The rear compartment of a greenhouse robot holds motor drives and fuses under an access opening. It needs a lid that technicians take off with hand tools.

- Opening: 536 mm wide, centred, from y 252 to y 440 (y in mm, rearward from midway between the axles), in a level 3 mm sheet. M3 clinch nuts, open below, are pressed into the sheet from underneath to suit the lid's screws.
- Room: rails on both sides stand 574 apart. The wall of a housing is at y 235 in front, mast posts at y 472 behind.
- Drips and irrigation spray must stay out. A foam frame, 1.5 mm thick and squeezed to 1 mm, lies between lid and sheet.
- The top is wiped clean, so nothing should stand up from it.
- It carries no load beyond the seal's pressure and a hand leaning on it.
- Make 10 a year.

The lid is a flat 2 mm plate of 5052-H32, laser cut, 570 x 228 mm. That leaves 2 mm to each rail and 1 mm to the housing wall. It overlaps the opening by 17 mm at the sides, 16 in front and 24 behind, enough for foam and screws side by side.

Foam seals only where the plate presses on it, so twelve M3 screws go round the edge, at most 138.5 mm apart. They are countersunk to leave the top smooth. The countersink is 1.66 mm deep, which 2 mm sheet just holds; 1.5 mm sheet would let the heads through to the foam.

The corners are rounded to 3 mm. There is no bend and no other hole. Water could still creep down the screws' threads and through the nuts, so the screws go in with medium threadlocker, fresh each time the lid is refitted.

The model, in FreeCAD:

```python
"""Rear deck."""

import FreeCAD as App
import Part
from FreeCAD import Vector

SHEET = 2
DECK_HALF = 285
DECK_SCREW_X = 277
DECKS = {"Front deck": ((-356, -133), (-338, -168), (-347, -150)),  # one lid a bay: its ends, those of the opening under it, and its rows of flush screws
         "Middle deck": ((-131, 166), (-115, 145), (-123, 152)), "Rear deck": ((236, 464), (252, 440), (244, 452))}
DECK_SCREWS = {name: [(k * DECK_SCREW_X / 2, y) for k in range(-2, 3) for y in rows] + [(side * DECK_SCREW_X, sum(rows) / 2) for side in (-1, 1)] for name, (_, _, rows) in DECKS.items()}
CLEARANCE = {2: 2.4, 3: 3.4, 4: 4.5, 5: 5.5, 6: 6.6, 8: 9}


def countersunk(point, d, depth, sink=0):
    """For ISO 10642, whose head lies sink below the face."""
    radius = CLEARANCE[d] / 2
    rim = 1.12 * d + sink
    height = rim - radius
    hole = Part.makeCylinder(radius, depth - height, point - Vector(0, 0, depth))
    head = Part.makeCone(radius, rim, height, point - Vector(0, 0, height))
    return hole.fuse(head)


def level(points, z=0):
    return [Vector(x, y, z) for x, y in points]


def rounded_window(half, start, end, radius, thickness):
    plate = Part.makeBox(2 * half, end - start, thickness, Vector(-half, start, 0))
    corners = [e for e in plate.Edges if e.BoundBox.ZLength > thickness / 2]
    return plate.makeFillet(radius, corners)


name = "Rear deck"

lid = rounded_window(DECK_HALF, *DECKS[name][0], 3, SHEET)
lid = lid.cut([countersunk(point, 3, SHEET) for point in level(DECK_SCREWS[name], SHEET)])

result = lid.removeSplitter()
Part.show(result)
```
